The motor spindle of our spin coater needs its lower cover, which holds the bearing that locates the shaft. Heights run down from the housing's lower face, in mm.

- Housing: 80 outside, bore 60, four M4 threads 10 deep at radius 35, at 45° to the axes. The winding's leads end 8 above the face.
- Bearing 6001, 28 x 8: from 6 to 14. The shaft above it is 15 thick.
- Bearing retainer: enters the bearing's bore from below with a spigot 27.95 across and 4.1 high, and has three 3.4 holes at radius 19. It must clamp the outer ring.
- Seal carrier: flange 80 across, bore 52, seated at 12, with four 4.5 holes at radius 35 on the axes. It must run true to the shaft.

The motor's air gap is only 0.5 a side. A hand's 150 N and a 50 N spring push the shaft down at up to 12,000 rpm. Rooms are 0 to 40 °C; we need 200 a year.

Three fits on one axis make this part. A 59.97 mm spigot, 3 mm high, centres it in the housing and so keeps the rotor off the stator, 0.5 mm away. The 28 mm seat holds the bearing. A 51.97 mm boss below centres the seal carrier.

It is turned from 6061-T6: the spigot side first, then boss and bearing seat together, gripped on the rim. The holes are milled and the part is anodised.

The bearing's outer ring stops against a shoulder with a 25 mm bore, 6 mm below the joint. The boss ends at 17.85 mm, 3.85 mm under the bearing. The retainer's 4.1 mm spigot therefore meets a full 8 mm ring first, with 0.25 mm to spare. A 6001's ring may be up to 0.12 mm narrower: if the boss ended at 18 mm, the retainer would stop on it and leave that ring 0.02 mm loose. At 17.85 mm the narrowest ring still gets 0.13 mm of nip, from which the turning tolerances of seat and spigot come off. The seat is therefore turned 11.85 ±0.05 mm deep, and the retainer's designer is asked for ±0.05 mm on the spigot's height; that leaves at least 0.03 mm.

The downward 200 N reaches the shield through three M3 threads in the boss, 67 N each. Four M4 screws hold the shield to the housing, their heads in wells 4.5 mm deep so that the carrier's flange lies flat. Four M4 threads between them take the carrier.

The part in OpenSCAD (millimetres):

```openscad
// End shield. Holds the lower bearing, which locates the shaft both ways.
// z = 0 is the face on which the seal carrier seats, 12 below the housing's lower face; z runs up.
// LOWER_BEARING_Z, LOWER_BEARING_TOP and SHIELD_Z count from the housing's upper face, 70 above its lower one.

$fn = 96;
eps = 0.01;

PITCH = 0.5;  // M3
CLEAR = 4.5;  // M4
DRILL_POINT = 0.3;  // length of a point of 118 degrees, in diameters
HOUSING_D = 80;
HOUSING_L = 70;
BOLT_R = 35;
RETAINER_TAP = [3, 8];
STATOR_D = 60;
LOWER_BEARING = [12, 28, 8];
LOWER_BEARING_Z = -84;
LOWER_BEARING_TOP = LOWER_BEARING_Z + LOWER_BEARING[2];
SHIELD_T = 12;
SHIELD_BORE = 25;
SHIELD_BOSS_D = 52;
SHIELD_BOSS_H = 5.85;  // short enough for the retainer to nip the narrowest bearing; seat 11.85 +-0.05 deep
SHIELD_SPIGOT_H = 3;
SHIELD_Z = -HOUSING_L - SHIELD_T;
SHIELD_WELL = [7.6, 4.5];
RETAINER_BOLT_R = 19;

function circle_of(radius, count, start = 0) =
    [for (i = [0 : count - 1]) radius * [cos(start + 360 * i / count), sin(start + 360 * i / count)]];

HOUSING_SCREWS = circle_of(BOLT_R, 4);
SHIELD_SCREWS = circle_of(BOLT_R, 4, 45);
RETAINER_SCREWS = circle_of(RETAINER_BOLT_R, 3, 90);

module spots(points, z = 0) {
    for (p = points)
        translate([p[0], p[1], z])
            children();
}

// A hole that ends in the drill's point, running up from z = 0.
module drill(d, depth) {
    rotate_extrude()
        polygon([[0, -eps], [d / 2, -eps], [d / 2, depth], [0, depth + DRILL_POINT * d]]);
}

// A flat-bottomed hole, running up from z = 0.
module bore(d, depth) {
    translate([0, 0, -eps])
        cylinder(d = d, h = depth + eps);
}

// A blind thread, drilled three pitches deeper.
module tap(d, depth, pitch) {
    bore(d, depth);
    drill(d - pitch, depth + 3 * pitch);
}

outer = HOUSING_D / 2;
bearing = LOWER_BEARING[1] / 2;
spigot = STATOR_D / 2 - 0.015;
boss = SHIELD_BOSS_D / 2 - 0.015;
foot = -SHIELD_BOSS_H;
top = SHIELD_T + SHIELD_SPIGOT_H;
shoulder = LOWER_BEARING_TOP - SHIELD_Z;

module shield() {
    difference() {
        // Half the section, as radius and height.
        rotate_extrude($fn = 192)
            polygon([
                [bearing, foot + 0.5], [bearing + 0.3, foot],
                [boss - 0.5, foot], [boss, foot + 1], [boss, 0],
                [outer, 0], [outer, SHIELD_T],
                [spigot, SHIELD_T], [spigot, top - 0.5], [spigot - 0.5, top],
                [SHIELD_BORE / 2, top], [SHIELD_BORE / 2, shoulder], [bearing, shoulder]
            ]);
        spots(SHIELD_SCREWS) {
            bore(CLEAR, SHIELD_T + eps);
            bore(SHIELD_WELL[0], SHIELD_WELL[1]);
        }
        spots(HOUSING_SCREWS)
            bore(4, SHIELD_T + eps);  // M4 through
        spots(RETAINER_SCREWS, foot)
            tap(RETAINER_TAP[0], RETAINER_TAP[1], PITCH);
    }
}

shield();
```
